A handwheel winds the gas head of an evaporator through a pinion, and the head must stay where the hand leaves it. This part carries the pinion's shaft on the wheel side and provides the friction for that. Measure along the shaft from the pinion's end face.

The shaft is 7.96 mm in diameter. The part sits in a 15 mm bore in an aluminium housing that ends at 8 mm. An M4 set screw reaches it radially at 4 mm. The wheel's hub begins at 12.4 mm. Between hub and part come a wave spring (4.3 mm free, 30 N/mm) and a steel washer, 14 mm across and 0.5 mm thick. The spring also draws the pinion against the part's inner end.

The head turns the pinion back with 60 N mm, and rack friction adds about 50. Winding up should take no more than 20 N at the 38 mm wheel's rim. Use is at room temperature, by hand, with grease. Annual need: 1,000.

Length is the size that matters, because it sets the spring's force. With 9.3 mm, the spring has 12.4 − 9.3 − 0.5 = 2.6 mm left. It is pressed by 1.7 mm and gives 51 N.

Both ends rub at a mean radius of about 5.5 mm. At a friction of 0.2 the drag is 51 × 0.2 × 5.5 × 2 = 112 N mm, more than the head's 60. Winding up then takes (112 + 60 + 50) / 19 = 12 N at the rim. At a friction of 0.1 the drag would be only 56 N mm, so holding must be tested with the chosen grease.

The bush is turned from acetal, which runs on steel without seizing if the grease is lost. The washer presses on it with only about 0.5 MPa.

- It stands 1.3 mm out of the housing, which keeps the washer outside the bore. The washer is 14 mm across and the bore 15 mm, so it rubs on acetal and not on aluminium.
- The bore is 8.03 mm, a running fit, and the outside 14.96 mm.
- A dimple takes the set screw's tip and stops the bush turning with the shaft.

The part in build123d (millimetres):

```python
"""Bush."""

import math
from build123d import *

FACE = 14
SHAFT_D = 8
BUSH_D = 15
BUSH_L = 9.3
BUSH_SCREW_X = -11
BUSH_X, BUSH_R, BUSH_BORE = FACE / 2, BUSH_D / 2 - 0.02, SHAFT_D + 0.03
BUSH_DIMPLE_D, BUSH_DIMPLE, BUSH_DIMPLE_AT = 4.1, 1.5, -BUSH_SCREW_X - BUSH_X  # the bush screw's tip stands in it
ABOVE, BELOW = (Align.CENTER, Align.CENTER, Align.MIN), (Align.CENTER, Align.CENTER, Align.MAX)
CUT = Mode.SUBTRACT
RIGHT = Rot(0, 90, 0)


def tan(degrees):
    return math.tan(math.radians(degrees))


def drilled(d, depth, point=True):
    """A hole down from the current places, ending in a 140 degree point."""
    Cylinder(d / 2, depth, align=BELOW, mode=CUT)
    if point:
        with Locations((0, 0, -depth)):
            Cone(0, d / 2, d / 2 * tan(20), align=BELOW, mode=CUT)


with BuildPart() as bush:
    Cylinder(BUSH_R, BUSH_L, align=ABOVE)
    with Locations(Pos(BUSH_R, 0, BUSH_DIMPLE_AT) * RIGHT):
        drilled(BUSH_DIMPLE_D, BUSH_DIMPLE, point=False)
    Hole(BUSH_BORE / 2)

result = bush.part
```
